Each arm of a spraying drone needs a seat that carries its lift motor and speed controller. Distances run inboard along the arm from the motor's axis; heights are from the motor's mounting face.

1. Motor: 44 mm base with four M4 threads on a 36 mm circle, at 45° to the arm, screwed from below. Three 3 mm leads come down side by side at 17.5 mm, through a plastic bush, 16.7 x 8.7 mm outside with a 1 mm wall, that lines the seat's slot.
2. Support: two upright blocks, 47.6 mm wide and 8 mm thick, at 81 and 176 mm. Their upper side edges are chamfered 4 mm, which clears a folded seat's inside bends. Each has an M4 thread in both sides, 13 mm below the face. The outer block also takes an M4 cover screw from above.
3. Speed controller: hangs below on two M3 screws 78 mm apart, centred at 128.5 mm. Its fins, 40 x 21.5 mm overall, must stand up into the cooling air.
4. Load: 120 N upward and 5 N m about the motor's axis.
5. 800 a year.

The motor overhangs its outer support by 81 mm, so the seat must be stiff in bending yet open on top for fins, leads and screws. A channel with its flanges down does this: 2 mm 5052-H32, which bends without cracking, laser-cut and folded.

The inside is 48 mm wide, and the side screws draw the flanges home on the 47.6 mm blocks. At the outer block's screws the moment is 120 x 81 = 9.7 N m. With the holes taken off, the 20 mm deep section has about 310 mm³, so the stress is 31 MPa.

A 56 x 28 mm window lets the fins through. The leads get a 17 x 9 mm slot across the arm, with room for the bush that keeps them off its cut edge. There is a second window, 44 x 28 mm, between the outer block and the motor. Beyond that block the load falls away, so the flanges taper to 9 mm at the tip.

The model, in CadQuery:

```python
"""Motor seat. x runs outward along the arm from the aircraft's centre, with the motor's axis at x = ARM; z = 0 is the motor's mounting face, and z points up."""

import math
import cadquery as cq

MOTOR_PITCH = 850
ARM = MOTOR_PITCH / math.sqrt(2)
M3_CLEAR = 3.4
M4_CLEAR = 4.5
BEND_R = 2
CLAMP_W = 48
RISER_STATIONS = (425, 520)
SEAT_T, SEAT_FROM, SEAT_TO, SEAT_FLANGE, SEAT_SCREW_DROP = 2, 416, 633, 20, 13
SEAT_CENTRE_D, SEAT_LEAD_SLOT, SEAT_TAPER, SEAT_WINDOW_W, SEAT_WINDOWS = 16, (17, 9), (70, 11), 28, [(472.5, 56), (551, 44)]
ESC_AT = sum(RISER_STATIONS) / 2
ESC_SCREWS = 78
MOTOR_SCREWS = 36
MOTOR_LEADS = 17.5


def channel(width, height, t):
    """The section of a bent channel that stands on its web, by its outside sizes."""
    inside = cq.Sketch().rect(width - 2 * t, 2 * height).vertices().fillet(BEND_R).reset()
    return (
        cq.Sketch()
        .push([(0, height / 2)])
        .rect(width, height)
        .reset()
        .vertices("<Y")
        .fillet(BEND_R + t)
        .reset()
        .push([(0, t + height)])
        .face(inside, mode="s")
        .reset()
    )


def seat_web_holes():
    motor = (
        cq.Workplane("XY", origin=(ARM, 0, 0))
        .circle(SEAT_CENTRE_D / 2)
        .polarArray(MOTOR_SCREWS / 2, 45, 360, 4)
        .circle(M4_CLEAR / 2)
        .pushPoints([(-MOTOR_LEADS, 0)])
        .slot2D(*SEAT_LEAD_SLOT, angle=90)
        .extrude(-SEAT_T)
    )
    holes = (
        cq.Workplane("XY")
        .pushPoints([(ESC_AT - ESC_SCREWS / 2, 0), (ESC_AT + ESC_SCREWS / 2, 0)])
        .circle(M3_CLEAR / 2)
        .pushPoints([(RISER_STATIONS[1], 0)])
        .circle(M4_CLEAR / 2)
    )
    for station, length in SEAT_WINDOWS:
        holes = holes.pushPoints([(station, 0)]).slot2D(length, SEAT_WINDOW_W)
    return holes.extrude(-SEAT_T).union(motor)


seat = (
    cq.Workplane(cq.Plane(origin=(SEAT_FROM, 0, 0), xDir=(0, -1, 0), normal=(1, 0, 0)))
    .placeSketch(channel(CLAMP_W + 2 * SEAT_T, SEAT_FLANGE, SEAT_T))
    .extrude(SEAT_TO - SEAT_FROM)
)
taper = (
    cq.Workplane("XZ", origin=(SEAT_TO, 0, -SEAT_FLANGE))
    .polyline([(-SEAT_TAPER[0], 0), (0, 0), (0, SEAT_TAPER[1])])
    .close()
    .extrude(CLAMP_W, both=True)
)
riser_screws = (
    cq.Workplane("XZ")
    .pushPoints([(station, -SEAT_SCREW_DROP) for station in RISER_STATIONS])
    .circle(M4_CLEAR / 2)
    .extrude(CLAMP_W, both=True)
)

result = seat.cut(taper).cut(seat_web_holes()).cut(riser_screws)
```
